This is the floor of a hexacopter's hub; a matching plate lies 50 mm above it. Measure from the hub's centre, with the nose toward -y.

- Six arm blocks stand on it, at 0, 60 ... 300 degrees. Each has M4 threads at radius 167 and 215 and 5 mm dowels at 191, all 20.5 either side of the arm's line. In flight each arm pulls outward with 5.0 kN.
- Four leg sockets hang below, centred at x ±141.1, y ±110, with M4 threads at ±13 and ±21 from there.
- Midway between arms are M3 pillars at radius 125 and cover lugs with M3 threads at 216, ±8.
- M3 screws hold boards at ±45, ±45 and a radio at x ±28, y -104 and -24.
- Oval grommets with 34 by 20 necks sit at x ±172, y ±58, long side along y, and at 0, -145, long side along x.

The cover's inside is 233.9 from the centre at the arms and 222.9 between them. We need 100 a year.

The 5.0 kN at each arm decides the plate. It lies in the plate's plane, so thin sheet will do if the dowel holes hold.

I choose 7075-T6, 2.28 mm thick. Two dowels share the pull: 2,500 N / (5 × 2.28) = 219 MPa in bearing. 6061 yields near 275 MPa and would leave little for a hard landing.

The plate is flat and full of holes, so it is laser-cut. The twelve dowel holes are then reamed to 5.02, because they place the arms and carry the pull. The screws only clamp, so their holes have ordinary clearance: 4.5 for M4 and 3.4 for M3.

The 24-sided outline follows the cover and stays about 1.4 mm inside it. That gives the blocks and sockets the widest footing without touching the skin. Five 34 by 20 slots take the grommets. There are no lightening windows, since this plate also carries the legs.

CAD program (FreeCAD, mm):

```python
"""Lower plate."""

import math
import FreeCAD as App
import Part
from FreeCAD import Vector

ARMS, ARM_Z = 6, 780
CLEAR = {2.5: 2.9, 3: 3.4, 4: 4.5, 5: 5.5, 6: 6.6}
ROOT = 50
PLATE = 2.28
FLOOR_Z = ARM_Z - ROOT / 2
BELLY_Z = FLOOR_Z - PLATE
ROOT_BOLTS = [(x, y) for x in (167, 215) for y in (-20.5, 20.5)]
ROOT_DOWELS = [(191, -20.5), (191, 20.5)]
DOWEL_HOLE = 5.02
COVER_ARM, COVER_FLAT, ARM_FACE, FLAT_FACE = 236, 225, 62, 88
LUG_R = 216
LUG_PITCH = 16
PILLAR_R = 125
STACK = [(x, y) for x in (-45, 45) for y in (-45, 45)]
RADIO_Y = -64
RADIO_SCREWS = [(x, y) for x in (-28, 28) for y in (-40, 40)]
LEAD_WAY, LEAD_SLOTS = (30, 16), [(x, y) for x in (-172, 172) for y in (-58, 58)]
WIRE_SLOT = (0, -145)
GROMMET_WALL = 2
LEG_Y = 110
SPLAY = 19
SKID_X = 392
FOAM_D = 48
LEG_REACH = (BELLY_Z - FOAM_D / 2) / math.cos(math.radians(SPLAY))
SOCKET_SCREWS = [(x, y) for x in (-13, 13) for y in (-21, 21)]

Z_AXIS = Vector(0, 0, 1)
ARM_TURNS = [App.Rotation(Z_AXIS, 360 / ARMS * k) for k in range(ARMS)]
FACE_TURNS = [App.Rotation(Z_AXIS, 360 / ARMS * (k + 0.5)) for k in range(ARMS)]
SIDES = [App.Rotation(Z_AXIS, 0), App.Rotation(Z_AXIS, 180)]
LEG_TOP_X = SKID_X - LEG_REACH * math.sin(math.radians(SPLAY))
LEG_TOPS = [(LEG_TOP_X, y) for y in (-LEG_Y, LEG_Y)]
LUG_SCREWS = [(LUG_R, y) for y in (-LUG_PITCH / 2, LUG_PITCH / 2)]
GROMMET_HOLE = [size + 2 * GROMMET_WALL for size in LEAD_WAY]


def plan(turns, points):
    return [turn.multVec(Vector(x, y, 0)) for turn in turns for x, y in points]


def hub_outline(inset):
    corners = []
    for arm, face in zip(ARM_TURNS, FACE_TURNS):
        corners += plan([arm], [(COVER_ARM - inset, s * (ARM_FACE / 2 - 0.2 * inset)) for s in (-1, 1)])
        corners += plan([face], [(COVER_FLAT - inset, s * (FLAT_FACE / 2 - 0.05 * inset)) for s in (-1, 1)])
    return corners


def holes(points, diameter):
    return [Part.makeCylinder(diameter / 2, PLATE, point) for point in points]


def slot(x, y, length, width, angle=0):
    """A round-ended slot, length measured over the ends."""
    r = width / 2
    h = length / 2 - r
    edges = [
        Part.LineSegment(Vector(-h, -r, 0), Vector(h, -r, 0)).toShape(),
        Part.Arc(Vector(h, -r, 0), Vector(h + r, 0, 0), Vector(h, r, 0)).toShape(),
        Part.LineSegment(Vector(h, r, 0), Vector(-h, r, 0)).toShape(),
        Part.Arc(Vector(-h, r, 0), Vector(-h - r, 0, 0), Vector(-h, -r, 0)).toShape(),
    ]
    body = Part.Face(Part.Wire(edges)).extrude(Vector(0, 0, PLATE))
    body.rotate(Vector(0, 0, 0), Z_AXIS, angle)
    body.translate(Vector(x, y, 0))
    return body


corners = hub_outline(3.5)
plate = Part.Face(Part.makePolygon(corners + corners[:1])).extrude(Vector(0, 0, PLATE))

sockets = [(x + dx, y + dy) for x, y in LEG_TOPS for dx, dy in SOCKET_SCREWS]
cuts = holes(plan(ARM_TURNS, ROOT_BOLTS) + plan(SIDES, sockets), CLEAR[4])
cuts += holes(plan(ARM_TURNS, ROOT_DOWELS), DOWEL_HOLE)
cuts += holes(plan(FACE_TURNS, [(PILLAR_R, 0), *LUG_SCREWS]), CLEAR[3])
cuts += holes([Vector(x, y, 0) for x, y in STACK], CLEAR[3])
cuts += holes([Vector(x, y + RADIO_Y, 0) for x, y in RADIO_SCREWS], CLEAR[3])
cuts += [slot(x, y, *GROMMET_HOLE, angle=90) for x, y in LEAD_SLOTS]
cuts.append(slot(*WIRE_SLOT, *GROMMET_HOLE))

result = plate.cut(cuts)
Part.show(result)
```
